Cover the terminal housing on top of a raft's thruster, in full sun, rain and water jets to IP66. The housing's joint face measures 215 × 105 mm with 18 mm corner radii, a 4 mm wall, and 28 mm round pillars centred 17 mm in from each edge. Stops on the pillars hold the lid 2 mm above that face, on a soft gasket. Through each comes a 4.2 mm tapping screw from below, its tip 11 mm above the stop. Inside, two cables arch up to 16 mm above the lid's lower face. Crews open it for repairs, and 40 are made each year.

At 40 a year, printing in PA12 powder spares a mould and gives a strong, closed shell, which is then sealed with paint.

The cables set the height. I hollow the lid 17 mm deep and leave a 5 mm roof, 22 mm in all. Its lower face repeats the housing's wall and pillars, so the gasket is pressed evenly everywhere.

The screws come from below, so the lid needs only blind holes: 3.3 mm wide and 15 mm deep, with 7 mm of plastic above them. Nothing pierces the top, and rain has no way in there. Outside, the lid stands 2 mm past the housing all round and covers the joint from above. That also makes its wall 6 mm thick. The top edge is rounded to 8 mm.

The part in build123d (millimetres):

```python
"""Head lid, the way up it is fitted. Its lower face lies on z = 0; the origin is 52 mm in from one end of the housing's joint face, midway across."""

from collections import namedtuple
from build123d import *

LOW = (Align.CENTER, Align.CENTER, Align.MIN)
UP = (0, 0, 1)
BOTH = (-1, 1)
PITCH = {3: 0.5, 4: 0.7, 5: 0.8, 6: 1, 8: 1.25, 10: 1.5, 12: 1.75, 16: 1.5, 22: 1.5, 24: 1.5}  # from M16 on, fine threads
HEAD_L = 215
HEAD_W = 105
HEAD_R = 18
HEAD_BACK = 52
LID_H = 22
LID_OVER = 2
HEAD_WALL = 4
HEAD_SCREW_IN = 17
HEAD_MID = HEAD_L / 2 - HEAD_BACK
HEAD_SCREWS = [(HEAD_MID + x * (HEAD_L / 2 - HEAD_SCREW_IN), y * (HEAD_W / 2 - HEAD_SCREW_IN)) for x in BOTH for y in BOTH]
Bore = namedtuple("Bore", "at along d depth thread pitch", defaults=(0, 0))  # thread: how deep it is tapped; pitch: if not the usual one


def drill(bores):
    """Cuts holes into the part that is being built; a tapped one runs on at its core size."""
    for d, depth, thread, pitch in dict.fromkeys(bore[2:] for bore in bores):
        with Locations(*[Plane(bore.at, z_dir=bore.along) for bore in bores if bore[2:] == (d, depth, thread, pitch)]):
            Cylinder(d / 2, thread or depth, align=LOW, mode=Mode.SUBTRACT)
            if thread:
                Cylinder((d - (pitch or PITCH[d])) / 2, depth, align=LOW, mode=Mode.SUBTRACT)


HEAD_PILLAR_R = 14


def head_section(inset):
    with BuildSketch() as section:
        with Locations((HEAD_MID, 0)):
            RectangleRounded(HEAD_L - 2 * inset, HEAD_W - 2 * inset, HEAD_R - inset)
    return section.sketch


def head_joint_face():
    with BuildSketch() as face:
        add(head_section(0))
        add(head_section(HEAD_WALL), mode=Mode.SUBTRACT)
        with Locations(*HEAD_SCREWS):
            Circle(HEAD_PILLAR_R)
    return face.sketch


with BuildPart() as part:
    extrude(head_section(-LID_OVER), amount=LID_H)
    fillet(part.edges().group_by(Axis.Z)[-1], 8)
    extrude(head_section(0) - head_joint_face(), amount=LID_H - HEAD_WALL - 1, dir=UP, mode=Mode.SUBTRACT)
    drill([Bore((x, y, 0), UP, 3.3, 15) for x, y in HEAD_SCREWS])

result = part.part
```
